- An inner wall for a welded steel box boom that overhangs from a column and carries a robot on a slide.
- Inside, the boom is 400 mm wide and 340 mm high. Floor, sides and roof are 10 mm plate, joined by welds along the corners.
- Five walls stand along the boom. Two of them are directly over the column's back and front plates, 765 mm apart, and pass the boom's load into the column.
- Worst moment at the column: 21 kN·m. The robot can also twist the boom with about 1 kN·m.
- The roof goes on last; nobody can reach inside afterwards.
- Every kilogram hangs on the overhang, so light is better.
- 300 a year.

The walls keep the box square and stiffen it where the column pushes. The column's moment gives 21,000 / 0.765 = 27 kN at each of the two walls above it.

A flat plate does this. It is laser-cut from 10 mm S355, the boom's own thickness, to 400 × 340 mm. It stands on the floor before sides and roof close the box.

A 220 mm hole in the middle removes 3 kg of 10.7 kg. The column's plates load the wall along its lower edge, and the boom's sides, to which it is welded, take that load. The weakest place is then the strip under the hole, 60 mm high. Of the 27 kN spread over 400 mm, 15 kN falls on the hole's 220 mm. As a plain beam of that span, the strip bends at 15,000 × 220 / 8 / (10 × 60² / 6) = 69 MPa, a fifth of the yield strength of S355.

The corners are rounded to 20 mm, so the plate stays clear of the boom's corner welds. One outline serves all five places, and nothing is machined.

The model, in CadQuery:

```python
"""Boom diaphragm."""

import cadquery as cq

HALF_WIDTH = 210
BOOM_H = 360
BOOM_T = 10
BOOM_INSIDE = 2 * (HALF_WIDTH - BOOM_T)


def boom_bulkhead(height, corner=0, hole=0):
    plate = (
        cq.Workplane("XY", origin=(0, height / 2, 0))
        .rect(BOOM_INSIDE, height - 2 * BOOM_T)
        .extrude(BOOM_T)
    )
    if corner:
        plate = plate.edges("|Z").fillet(corner)
    if hole:
        plate = plate.cut(
            cq.Workplane("XY", origin=(0, height / 2, 0)).circle(hole / 2).extrude(BOOM_T)
        )
    return plate


def make_boom_diaphragm():
    return boom_bulkhead(BOOM_H, 20, 220)


result = make_boom_diaphragm()
```
